- Lower half of the clamp that holds a drone's motor on its carbon arm; the spray nozzle hangs from it.
- Datum: where the tube's axis meets the motor's axis. u runs outboard, v across, z up.
- Tube: 50 mm outside, lined at its end, stops at u -42. A 5.1 mm hole in its underside at u -104 sets the motor's lean.
- Motor base above: M5 threads at u -128, -76 and 20, v ±34.5.
- Nozzle rail below, seated at z -21: M4 at u -16 and 32, v ±19.
- Hose coupling inside, opening outboard: M4 from below at u 32, v ±8.
- Lower cover: M3 at u -101 and -10, v ±37.5.
- Load: 490 N of thrust upward at u 0; each M5 is tightened to 5 N m.
- Washed daily, sprayed with chemicals. 12,000 a year.

With 12,000 a year and ribs, seats and a peg to form, this is a die casting in A380.

Three cradles at u -104, -76 and -48 hold the tube. Thrust loads the outermost with about 490 x 104 / 56 = 0.91 kN. Four M5 screws over the tube, at roughly 5 kN each, clamp far harder, so tightening is the worse case. The cap stands 0.5 mm below the tube's centreline to keep the joint open while it clamps. An open gap bends the 6 mm flange, so a rib stands each side of each of those screws and leads the pull into the wall.

A cast 5 mm peg reaches 1.9 mm into the tube's hole and fixes the lean. The floor steps up from z -29 to -21 beyond the tube to seat the rail. The floor is 3.4 mm thick. A 20 µm e-coat protects it and is too thin to settle under the screw heads.

The model, in build123d:

```python
"""Base cap."""

import math
from functools import cache
from build123d import *

TUBE_D = 50
TUBE_WALL = 2
TUBE_SHORT = 42
TAIL_U = -137
TAIL_V = 42
SPLIT = 0.5
CRADLE_U, CAP_BOLT_U, CAP_BOLT_V, CAP_FLANGE, CAP_FLOOR = (-104, -76, -48), (-128, -76, 20), 34.5, -6.5, -29
CAP_RIB_U, CAP_RIB_T, CAP_RIB_V, CAP_RIB_END = 6.5, (3, 2.2), (40, 31), -23.5  # a rib each side of a clamp screw: its distance, thickness and reach at root and tip
PEGS = [(CRADLE_U[1], 1), (CRADLE_U[0], -1)]
PEG_D = 5
PEG_TIP = TUBE_D / 2 - TUBE_WALL + 0.1
SHELL_BOLTS = [(u, s * 37.5) for u in (-101, -10) for s in (-1, 1)]
RAIL_Z = (-31, -21)
RAIL_BOLTS = [(u, s * 19) for u in (-16, 32) for s in (-1, 1)]
COUPLING_BOLTS = [(32, -8), (32, 8)]
SUNK_HEAD = 8.96
X = Vector(1, 0, 0)
Z = Vector(0, 0, 1)
CUT = Mode.SUBTRACT
PITCH = {3: 0.5, 4: 0.7, 5: 0.8, 6: 1, 8: 1.25}
SIDES = (-1, 1)


def tan(a):
    return math.tan(math.radians(a))


def rect(x0, x1, y0, y1, r=0):
    return [(x0, y0, r), (x1, y0, r), (x1, y1, r), (x0, y1, r)]


def rounded(corners, inset=0.0):
    """For each corner (x, y, radius) of an outline drawn inset: where its arc starts and ends, its radius (+ turns left) and its first direction."""
    points = [Vector(c[0], c[1]) for c in corners]
    hand = math.copysign(1, sum(p.cross(q).Z for p, q in zip(points, points[1:] + points[:1])))
    arcs = []
    for k, p in enumerate(points):
        a, b = (p - points[k - 1]).normalized(), (points[(k + 1) % len(points)] - p).normalized()
        left = math.copysign(1, a.cross(b).Z)
        q = p + Z.cross(a + b) * (hand * inset / (1 + a.dot(b)))
        r = max(corners[k][2] - inset * left * hand, 0.3) if corners[k][2:] and corners[k][2] else 0
        t = r * tan(a.get_angle(b) / 2)
        arcs.append((q - a * t, q + b * t, r * left, a))
    return arcs


def outline(corners, inset=0.0, on=Plane.XY):
    arcs, edges = rounded(corners, inset), []
    for (start, end, r, way), following in zip(arcs, arcs[1:] + arcs[:1]):
        edges += [Edge.make_tangent_arc(start, way, end)] if r else []
        edges.append(Edge.make_line(end, following[0]))
    return on * Face(Wire(edges))


def pad(corners, z0, z1, draft=0.0, on=Plane.XY, mode=Mode.ADD, inset=0.0):
    """An outline extruded from z0 to z1; it narrows on the way by the draft."""
    first = outline(corners, inset, on.offset(z0))
    if not draft:
        return extrude(first, abs(z1 - z0), dir=on.z_dir * math.copysign(1, z1 - z0), mode=mode)
    return loft([first, outline(corners, inset + abs(z1 - z0) * tan(draft), on.offset(z1))], ruled=True, mode=mode)


def taper(*faces):
    return Solid.make_loft([f.outer_wire() for f in faces], ruled=True)


def rib(root, z0, tip, z1):
    return taper(outline(root, on=Plane.XY.offset(z0)), outline(tip, on=Plane.XY.offset(z1)))


def cone(at, along, d, length, draft=0.0):
    plane = Plane(at, z_dir=along)
    return Solid.make_cone(d / 2, d / 2 - length * tan(draft), length, plane) if draft else Solid.make_cylinder(d / 2, length, plane)


def pegs(spots, z0, z1, d, draft=0.0, on=Plane.XY, mode=Mode.ADD):
    """Round bosses or cored holes from z0 to z1 at each spot."""
    add([cone(on.from_local_coords((*s[:2], z0)), on.z_dir * math.copysign(1, z1 - z0), d, abs(z1 - z0), draft) for s in spots], mode=mode)


def drilled(at, along, d, depth):
    return {"at": tuple(at), "along": tuple(along), "d": d, "depth": depth}


def tapped(at, along, m, depth, pitch=None):
    return {**drilled(at, along, round(m - (pitch or PITCH[m]) + 0.01, 1), depth + 2 * (pitch or PITCH[m]) + 0.3 * m), "tap": m, "tap_depth": depth, **({"pitch": pitch} if pitch else {})}


def drill(holes):
    """Cuts drilled, countersunk, reamed and tapped holes; the depth runs to the drill's point."""
    tools = []
    for h in holes:
        r, point = h["d"] / 2, h["d"] / 2 / tan(59)
        wide, to = h.get("tap", h.get("ream", 0)) / 2, h.get("tap_depth", h["depth"] - point - 0.5)
        mouth = [(wide, -0.5), (wide, to), (r, to)] if wide else [(r, -0.5)]
        if "countersink" in h:
            mouth = [(h["countersink"] / 2 + 0.5, -0.5), (r, h["countersink"] / 2 - r)]
        tools.append(Plane(h["at"], z_dir=h["along"]) * Solid.revolve(outline([(0, -0.5), *mouth, (r, h["depth"] - point), (0, h["depth"])], on=Plane.XZ), 360, Axis.Z))
    add(tools, mode=CUT)


CAP_BOLTS = [(u, s * CAP_BOLT_V) for u in CAP_BOLT_U for s in SIDES]


def tube_seat():
    return cone((TAIL_U - 10, 0, 0), X, TUBE_D, -TAIL_U + 10 - TUBE_SHORT)


CAP_END, CAP_STEP, CAP_WALL = 44, 4 - TUBE_SHORT, 3.4
CAP_HOLES = [tapped((*p, CAP_FLANGE), Z, 3, 7.5) for p in SHELL_BOLTS] + [tapped((*p, RAIL_Z[1]), Z, 4, 10) for p in RAIL_BOLTS]
CAP_HOLES += [drilled((*p, RAIL_Z[1]), Z, 4.5, 7) | {"countersink": SUNK_HEAD} for p in COUPLING_BOLTS]


@cache
def cap_body():
    """The flange stands clear of the base where it clamps the tube, so ribs carry the screws' pull into the cradles."""
    with BuildPart() as cap:
        pad(rect(TAIL_U, CAP_END, -TAIL_V + 1, TAIL_V - 1, 2), -SPLIT, CAP_FLANGE, 2)
        pad(rect(TAIL_U + 0.5, CAP_END - 0.5, -29.2, 29.2, 4), -SPLIT, CAP_FLOOR, 1.5)
        pad(rect(CAP_STEP, CAP_END + 5, -35, 35), RAIL_Z[1], CAP_FLOOR - 1, -2, mode=CUT)
        for u in [bolt + s * CAP_RIB_U for bolt in CAP_BOLT_U[:-1] for s in SIDES]:
            root, tip = (rect(u - t / 2, u + t / 2, -v, v) for t, v in zip(CAP_RIB_T, CAP_RIB_V))
            add(rib(root, CAP_FLANGE, tip, CAP_RIB_END))
    return cap.part


@cache
def cap_casting():
    floor, raised = CAP_FLOOR + CAP_WALL, RAIL_Z[1] + CAP_WALL
    with BuildPart() as room:
        pad(rect(TAIL_U + 4.5, CAP_END - 3.5, -26.4, 26.4, 3), -SPLIT, floor, 2)
        pad(rect(CAP_STEP - CAP_WALL, CAP_END, -35, 35), raised, floor, -2, mode=CUT)
        for u in CRADLE_U:
            pad(rect(u - 2.6, u + 2.6, -30, 30), floor, -SPLIT, 1.5, mode=CUT)
        pegs(RAIL_BOLTS, raised, raised + 4.6, 9, 2, mode=CUT)
    with BuildPart() as cap:
        add(cap_body())
        add([room.part, tube_seat()], mode=CUT)
        pegs([(PEGS[1][0], 0)], -TUBE_D / 2 - 0.5, -PEG_TIP, PEG_D)
        pad([(-15, 0), (-13, raised, 3), (13, raised, 3), (15, 0)], CAP_END - 6, CAP_END + 1, on=Plane.YZ, mode=CUT)  # for the nozzle's coupling
        pegs(CAP_BOLTS, CAP_FLANGE, -SPLIT, 5.5, -3, mode=CUT)
    return cap.part


with BuildPart() as cap:
    add(cap_casting())
    drill(CAP_HOLES)

result = cap.part
```
